This plate joins a slide loader's tower to its traverse guides and screw. Datum: the column's axis at the plate's underside; x right, y rear.

- Four guide blocks below, centred at x -19 and 41, y 5 and 129. Each has M3 threads 3.5 deep on a 20 square.
- Tower foot on top: M5 screws from above at (-36.5, -11), (-36.5, 75), (45, 23), (45, 58). It lies over the front blocks' screws. Its lip, y -25 to -17, squares it on the plate's front edge.
- Nut bracket on top: M4 screws at (45, 106.5) and (45, 151.5); screw axis at y 129, z 38.
- Harness bracket at the rear edge: M3 at x -5 and 11, z 4, seat at y 154.
- Magnets 4 x 2 for sensors: underside at (9, 48) and (-38, 106); right edge at y 139, z 4.
- Buffers at x -47 and 66 at the ends of travel; the right one meets the edge at y 119, z 4.
- Room: y -35 to 165.
- About 7 kg moves; the screw can push with 400 N. 25 a year.

The worst load comes when the screw drives the plate into its right buffer. The push acts at z 38 and the buffer at z 4: 400 x 34 = 13.6 N m. Over the 60 mm between the blocks on a rail that is 227 N. Screw and buffer both lie within 10 mm of the rear rail's line, so its two blocks take nearly all of it: 57 N per M3 screw.

An 8 mm plate of 6061 is ample for this, and also gives the M5 and M4 screws full threads without inserts. It is milled, because the four block seats must lie in one plane. At 108 x 175 mm it stays inside both buffers.

The block screws are counterbored 5 mm deep. Their heads then lie below the tower's foot, and the 3 mm left under them lets an M3x6 engage 3 mm of the blocks' 3.5 mm thread. A notch 34 mm wide and 4 mm deep in the rear edge forms the harness bracket's seat. The magnets sit flush in blind holes.

CAD program (CadQuery, mm):

```python
"""Carriage plate."""

import cadquery as cq

PITCH = {2: 0.4, 2.5: 0.45, 3: 0.5, 4: 0.7, 5: 0.8, 6: 1, 8: 1.25}
CORE = {2: 1.6, 2.5: 2.05, 3: 2.5, 4: 3.3, 5: 4.2, 6: 5, 8: 6.8}
CLEAR = {2: 2.4, 2.5: 2.9, 3: 3.4, 4: 4.5, 5: 5.5, 6: 6.6, 8: 9}
COUNTERBORE = {2: 4.3, 2.5: 5, 3: 6, 4: 7.5, 5: 9.2, 8: 14}
MAGNET_D = 4
MAGNET_H = 2
BASE_T = 16
RAIL_Z = 7
RAILS = [cq.Vector(227.5, 40, RAIL_Z), cq.Vector(222, 164, RAIL_Z)]
HOME_AT = cq.Vector(104, 83, 6)
LIMIT_AT = cq.Vector(42, 141, BASE_T)
SCREW_Y = RAILS[1].y
DRIVE_AT = cq.Vector(429, SCREW_Y, BASE_T)
FAR_LIMIT = cq.Vector(0, 10, 8)  # the limit sensor of the right-hand end
CARRIAGE_AT, PLATE_X, PLATE_Y, PLATE_T = cq.Vector(235, 35, 20), (-43, 65), (-17, 158), 8
BLOCKS = [(x, at.y - CARRIAGE_AT.y) for x in (-19, 41) for at in RAILS]
BLOCK_HOLES = [(x + dx, y + dy) for x, y in BLOCKS for dx in (-10, 10) for dy in (-10, 10)]
PLATE_MAGNETS = [(9, HOME_AT.y - CARRIAGE_AT.y), (-38, LIMIT_AT.y - CARRIAGE_AT.y)]
EDGE_MAGNET, BLOCK_SEAT = (DRIVE_AT.y + FAR_LIMIT.y - CARRIAGE_AT.y, PLATE_T / 2), 3
FOOT_FIX = [(-36.5, -11), (-36.5, 75), (45, 23), (45, 58)]
NUT_X, NUT_BRACKET = 268 - CARRIAGE_AT.x, (24, 56, 56)
NUT_FIX = [(NUT_X + NUT_BRACKET[0] / 2, SCREW_Y - CARRIAGE_AT.y + dy) for dy in (-22.5, 22.5)]
TOWER_AT, TOWER = (3, PLATE_Y[1] - 4), (26, 30, 69)  # the harness bracket stands in a notch
TOWER_FIX = [(TOWER_AT[0] + dx, PLATE_T / 2) for dx in (-8, 8)]

plate = (
    cq.Workplane("XY")
    .box(PLATE_X[1] - PLATE_X[0], PLATE_Y[1] - PLATE_Y[0], PLATE_T, centered=False)
    .edges("|Z")
    .fillet(2)
    .translate((PLATE_X[0], PLATE_Y[0], 0))
)
notch = (
    cq.Workplane("XY")
    .box(TOWER[0] + 8, PLATE_Y[1] + 8 - TOWER_AT[1], PLATE_T, centered=(True, False, False))
    .edges("|Z")
    .fillet(3.2)
    .translate((TOWER_AT[0], TOWER_AT[1], 0))
)
plate = plate.cut(notch)

top = cq.Workplane("XY", origin=(0, 0, PLATE_T))
plate = (
    plate.copyWorkplane(top)
    .pushPoints(BLOCK_HOLES)
    .cboreHole(CLEAR[3], COUNTERBORE[3], PLATE_T - BLOCK_SEAT)
    .copyWorkplane(top)
    .pushPoints(FOOT_FIX)
    .hole(5)
    .copyWorkplane(top)
    .pushPoints(NUT_FIX)
    .hole(4)
)

tower_face = cq.Workplane("XZ", origin=(0, TOWER_AT[1], 0)).pushPoints(TOWER_FIX)
plate = plate.cut(tower_face.circle(3 / 2).extrude(8))
plate = plate.cut(tower_face.circle(CORE[3] / 2).extrude(8 + 2.5 * PITCH[3]))

plate_magnets = cq.Workplane("XY").pushPoints(PLATE_MAGNETS).circle((MAGNET_D + 0.1) / 2).extrude(MAGNET_H)
edge_magnet = (
    cq.Workplane("YZ", origin=(PLATE_X[1], 0, 0))
    .pushPoints([EDGE_MAGNET])
    .circle((MAGNET_D + 0.1) / 2)
    .extrude(-MAGNET_H)
)

result = plate.cut(plate_magnets).cut(edge_magnet)
```
